- Clamps and protects one LED board on the front of an indoor drone.
- Two per drone, 300 a year; the same part serves left and right, turned half round.
- Datum: LED axis on the flat mounting face, z outward.
- Mounting face: holes for 1.6 mm thread-forming screws at x = ±9.3, 5.4 deep.
- Board: 14 x 17 x 1 mm. A soft 1.5 mm thermal pad behind it must be squeezed to 1 mm.
- LED: 5 x 5 mm base, dome 4.5 mm across, top 2.65 mm above the board.
- Two wires come from behind, through the board, and are soldered on its front at x = -5, y = ±1.2.
- Neighbours: camera frame 11.3 mm to one side, cover rim 11 mm above.
- In a wall contact, the wall can come as close as 4.7 mm to the mounting face.
- Dusty air to 35 °C.

The housing is a clamp first: its pocket is 2 mm deep, so the 1 mm board leaves exactly 1 mm for the squeezed pad. The pocket is 14.6 x 17.6 mm, 0.3 mm clear all round.

PA12 powder printing suits a small cover with stepped pockets, and 300 a year don't call for a mould. The body is 22 x 21.5 x 3.8 mm, inside the neighbours. The LED's dome stands out to 4.65 mm, just inside the 4.7 mm wall limit. The steel screw heads, at 4.8 mm, may just touch the wall in the hardest knock. The housing's front edges are bevelled by 2.4 mm.

Deeper recesses clear the LED's base and the solder joints. The dome passes a 5.2 mm window, and a shallow 140° dish keeps the rim out of the beam. Screw heads sit at z = 3.2, so an 8 mm screw reaches 4.8 mm into the 5.4 mm hole without bottoming.

The model, in CadQuery:

```python
"""Lamp housing."""

import cadquery as cq

GAP = 0.3  # round the board and the LED's base
UP = (True, True, False)
LAMP_W = 22
LAMP_H = 21.5
LAMP_T = 3.8
LAMP_SCREW_X, LAMP_SEAT, LAMP_WINDOW_D, LAMP_DISH_D, LAMP_BEVEL = 9.3, 3.2, 5.2, 7.6, 2.4
LED_W = 5
LAMP_GAP = 1
LAMP_BOARD = (14, 17)
LAMP_BOARD_T = 1
LAMP_PAD_X = -5

screws = [(LAMP_SCREW_X, 0), (-LAMP_SCREW_X, 0)]

housing = (
    cq.Workplane("XY")
    .box(LAMP_W, LAMP_H, LAMP_T, centered=UP)
    .edges("|Z")
    .chamfer(2.6)
    .faces(">Z")
    .edges()
    .chamfer(LAMP_BEVEL)
    .faces(">Z")
    .edges()
    .fillet(1.5)
)
housing = (
    housing.union(cq.Workplane("XY").pushPoints(screws).circle(1.7).extrude(LAMP_SEAT))
    .faces(">Z")
    .workplane(origin=(0, 0, LAMP_T))
    .pushPoints(screws)
    .cboreHole(2 * 0.9, 2 * 1.8, LAMP_T - LAMP_SEAT)
)

# pocket for the board and its thermal pad
pocket = (
    cq.Workplane("XY")
    .box(LAMP_BOARD[0] + 2 * GAP, LAMP_BOARD[1] + 2 * GAP, LAMP_GAP + LAMP_BOARD_T, centered=UP)
    .edges("|Z")
    .fillet(2 + GAP)
)
# room for the solder joints
joints = cq.Workplane("XY", origin=(LAMP_PAD_X, 0, 0)).box(
    2.8, 5.4, LAMP_GAP + LAMP_BOARD_T + 1, centered=UP
)
led = cq.Workplane("XY").box(
    LED_W + 2 * GAP, LED_W + 2 * GAP, LAMP_GAP + LAMP_BOARD_T + 0.9, centered=UP
)

result = (
    housing.cut(pocket)
    .cut(joints)
    .cut(led)
    .faces(">Z")
    .workplane(origin=(0, 0, LAMP_T))
    .cskHole(LAMP_WINDOW_D, LAMP_DISH_D, 140)
)
```
